- Job: keep a blower's exhaust from leaking back inside a floor robot, at the joint between blower and exhaust channel.
- Datum: centre of the blower's outlet, bore 18.5 x 12 mm; its rim measures 21.5 x 15 mm outside.
- Opposite stands the channel's flat ABS wall with a window of 17.9 x 12 mm. Beside the datum the wall runs on for 14.5 mm on one side and 11.2 mm on the other.
- The wall leans slightly: the gap is 1.3 mm at the outlet's lower edge and 1.5 mm at its upper edge.
- The channel is fitted first; the blower then comes down from above into its place.
- Warm air, little pressure. Never opened in normal use.
- 50,000 pieces yearly.

A uniform strip has to close a gap that is not quite uniform. Foam of 2 mm is squeezed by 0.7 mm below and 0.5 mm above, so it touches everywhere. It should not be much thicker, because the blower slides down across it and would drag it along. The wall's lean helps, since the gap is widest at the top, where the blower enters.

The hole matches the blower's bore, 18.5 x 12 mm, so no edge of the foam stands in the air. The frame is 2 mm wide, which makes it 22.5 x 16 mm: half a millimetre past the outlet's rim on every side, to allow for a blower that sits slightly off. On one side it overhangs the channel's wall by about 0.1 mm, which does no harm.

I glue it to the channel, so it is in place before the blower arrives. It is cut from sheet foam on a steel-rule die.

CAD program (FreeCAD, mm):

```python
"""Nozzle gasket."""

import FreeCAD as App
import Part
from FreeCAD import Vector

NOZZLE = (-76.75, 18.5, 12)


def tile(at, w, h, thick, r):
    """A plate centred on at, with its upright edges rounded by r."""
    box = Part.makeBox(w, h, thick, Vector(at[0] - w / 2, at[1] - h / 2, 0))
    upright = [e for e in box.Edges if e.BoundBox.XLength < 1e-4 and e.BoundBox.YLength < 1e-4]
    return box.makeFillet(r, upright)


def gasket(outer, inner):
    return outer.cut(inner)


def make_nozzle_gasket():
    """Between the blower's outlet and the exhaust duct"""
    _, wide, high = NOZZLE
    return gasket(tile((0, 0), wide + 4, high + 4, 2, 1), tile((0, 0), wide, high, 2, 0.5))


result = make_nozzle_gasket()
Part.show(result)
```
